A robot's screen head nods on this part, which sits on the neck's turning spindle: a 50 mm flange with a 22 mm spigot and M4 threads at 13.5 mm each way. From the flange's top centre, the nod axis runs crosswise 40 mm up, in two flanged 8 x 16 x 5 mm bearings between head ears 67 mm to each side; about that axis, a servo bracket's feet bolt on 60 mm to the left with M3 screws 32 mm fore and aft and 7 up and down, and on the right an M4 stop buffer stands 24 mm forward and an M3 spring post 52 back and 37 up; the neck's sleeve hangs from screws 31 mm to each side, and a guard is held on top by M3 screws at 18 across and 24 back, and 29 across and 13 forward. The servo stalls at 4.9 N m, the spring pulls 26 N, and a visitor may push the head, which reaches 185 mm above the nod axis, sideways with 30 N; 1,000 a year.

Two bearings on one axis and a flat foot suggest a U. I bend it from 3 mm 5052 aluminium, 120 mm inside, so that the servo sits between the cheeks. Outside it is 126 mm, 4 mm clear of the head's ears on each side.

Bending can't hold two bearing seats in line, so both are reamed afterwards in one pass to 15.99 mm, a light press fit.

If one cheek takes the whole sideways push, it bends at the foot with 30 N x 37 mm = 1.1 N m. Its 42 x 3 mm section there has 63 mm³, so 18 MPa. The foot bears more: a push at the top of the head also lifts one cheek and presses the other down, with 30 N x 185/123 = 45 N, 36.5 mm out from the spindle's flange. With 1.64 N m from that, the foot bends with 2.75 N m, so 44 MPa; 5052-H32 yields at about 190 MPa. At stall the buffer gets 4.9/0.024 = 204 N, which the cheek carries in its own plane. The foot takes the torque back to the servo's cheek, and twists with 3 x 4.9 N m/(42 x 3² mm³) = 39 MPa of shear, about a third of its yield in shear.

Above the foot the cheeks widen to 74 mm for the servo's feet. The right one has a tail that reaches the spring post, and the foot runs on to 30 mm behind the axis under the guard's rear screws.

The model, in build123d:

```python
"""Yoke. Heights are from the floor: the spindle flange's top centre is (0, 0, 975). x runs to the robot's left, y to its rear."""

import math
from build123d import *

FAR = 1500
UP = (0, 0, 1)
LEFT = (1, 0, 0)


def both(*spots):
    """The spots and their mirror images about the centre line."""
    return [(way * x, *rest) for x, *rest in spots for way in ((1, -1) if x else (1,))]


def four(x, y, about=(0, 0)):
    return [(about[0] + a * x, about[1] + b * y) for b in (-1, 1) for a in (1, -1)]


PLATE = 3
MOUNT_HOLES = four(7, 32)
SPINDLE_SPIGOT = 22
SPINDLE_HOLES = 13.5
YOKE_Z = 975
YOKE_HALF = 60
YOKE_DEPTH = 42
NOD_Z = 1015
SLEEVE_SCREW_X = 31
SHIELD_SCREWS = both((18, 24), (29, -13))
SHIELD_REAR = (64, 76, 57, 108)
SEAT_GRIP = 0.01  # a bearing's seat is so much under its size
STUB_D = 8
NOD_BEARING = (STUB_D, 16, 5, 10.6, 18)  # F688: bore, outside, width, inner ring, flange
NOD_STOP_R = 24
YOKE_ANCHOR = (52, NOD_Z + 37)


def rod(start, way, d, length, draft=0):
    """A cylinder from start along way; with draft it narrows, with a negative draft it widens."""
    if not draft:
        return Solid.make_cylinder(d / 2, length, Plane(origin=start, z_dir=way))
    return Solid.make_cone(d / 2, d / 2 - length * math.tan(math.radians(draft)), length, Plane(origin=start, z_dir=way))


def pad(start, way, size, radius, length, draft=0):
    """A prism with round corners, size[0] along x, from start along way; draft as for a rod."""
    plane = Plane(origin=start, x_dir=LEFT, z_dir=way)
    less = length * math.tan(math.radians(draft))
    ends = [(face := Face.make_rect(size[0] - 2 * k, size[1] - 2 * k)).fillet_2d(radius - k, face.vertices()) for k in (0, less)]
    if not draft:
        return Solid.extrude(plane * ends[0], Vector(way) * length)
    return Solid.make_loft([(plane * ends[0]).outer_wire(), (plane.offset(length) * ends[1]).outer_wire()], ruled=True)


def strip(points, t, radius):
    """The section of sheet t thick, bent along the points of its middle line; radius is the inner one, or one for each bend."""
    points = [Vector(p) for p in points]
    radii = radius if isinstance(radius, list) else [radius] * (len(points) - 2)
    ways = [(b - a).normalized() for a, b in zip(points, points[1:])]
    aside = [Vector(-w.Y, w.X) * (t / 2) for w in ways]
    edges = [Edge.make_line(p + n, p - n) for p, n in ((points[0], aside[0]), (points[-1], aside[-1]))]
    for side in (1, -1):
        last = points[0] + aside[0] * side
        for k, r in enumerate(radii):
            cut = (r + t / 2) * math.tan(math.radians(ways[k].get_angle(ways[k + 1]) / 2))
            start, end = points[k + 1] - ways[k] * cut + aside[k] * side, points[k + 1] + ways[k + 1] * cut + aside[k + 1] * side
            edges += [Edge.make_line(last, start), Edge.make_tangent_arc(start, ways[k], end)]
            last = end
        edges.append(Edge.make_line(last, points[-1] + aside[-1] * side))
    return Face(Wire(edges))


def holes(spots, d, plane=Plane.XY, depth=FAR):
    """Drills the part being built, square to plane and depth to each side of it."""
    add([rod(plane.from_local_coords((*p, -depth)), plane.z_dir, d, 2 * depth) for p in spots], mode=Mode.SUBTRACT)


M4_CLINCH = 5.4


def channel(half, top, legs, depth, t, radius):
    """A U of sheet along y: its web's outer face at z = top, its legs from half outward, running to z = legs."""
    x, z = half + t / 2, top + math.copysign(t / 2, legs - top)
    return Solid.extrude(Plane.XZ.offset(-depth / 2) * strip([(-x, legs), (-x, z), (x, z), (x, legs)], t, radius), (0, -depth, 0))


MOUNT_SCREWS = [(y, z) for z, y in MOUNT_HOLES]
NOD_STOP = (-NOD_STOP_R, NOD_Z)
CHEEK = [(YOKE_DEPTH / 2, -32), (YOKE_DEPTH / 2, -24), (37, -13), (37, 13), (0, 22), (-37, 13), (-37, -13), (-YOKE_DEPTH / 2, -24), (-YOKE_DEPTH / 2, -32)]

axis = Plane.YZ.shift_origin((0, 0, NOD_Z))
tail = [(YOKE_ANCHOR[0] + y, YOKE_ANCHOR[1] - NOD_Z + z) for y, z in ((10, 4), (-5, 10))]
with BuildPart() as yoke:
    add(channel(YOKE_HALF, YOKE_Z, NOD_Z + CHEEK[0][1], YOKE_DEPTH, PLATE, 4))
    add(pad((0, 15, YOKE_Z), UP, (SHIELD_REAR[1], 30), 4, PLATE))
    for x, corners in ((YOKE_HALF, CHEEK), (-YOKE_HALF - PLATE, CHEEK[:3] + tail + CHEEK[4:])):
        with BuildSketch(axis.offset(x)):
            Polygon(*corners, align=None)
            fillet([v for v in vertices() if v.Y > CHEEK[0][1]], 6)
        extrude(amount=PLATE)
    holes([(0, 0)], SPINDLE_SPIGOT + 0.3)
    holes(four(SPINDLE_HOLES, SPINDLE_HOLES), 4.5)
    holes(both((SLEEVE_SCREW_X, 0)), 3.4)
    holes(SHIELD_SCREWS, 3)
    holes([(0, 0)], NOD_BEARING[1] - SEAT_GRIP, axis)
    holes(MOUNT_SCREWS, 3.6, axis.offset(YOKE_HALF), 5)
    holes([NOD_STOP], M4_CLINCH, Plane.YZ.offset(-YOKE_HALF), 5)
    holes([YOKE_ANCHOR], 3, Plane.YZ.offset(-YOKE_HALF), 5)

result = yoke.part
```
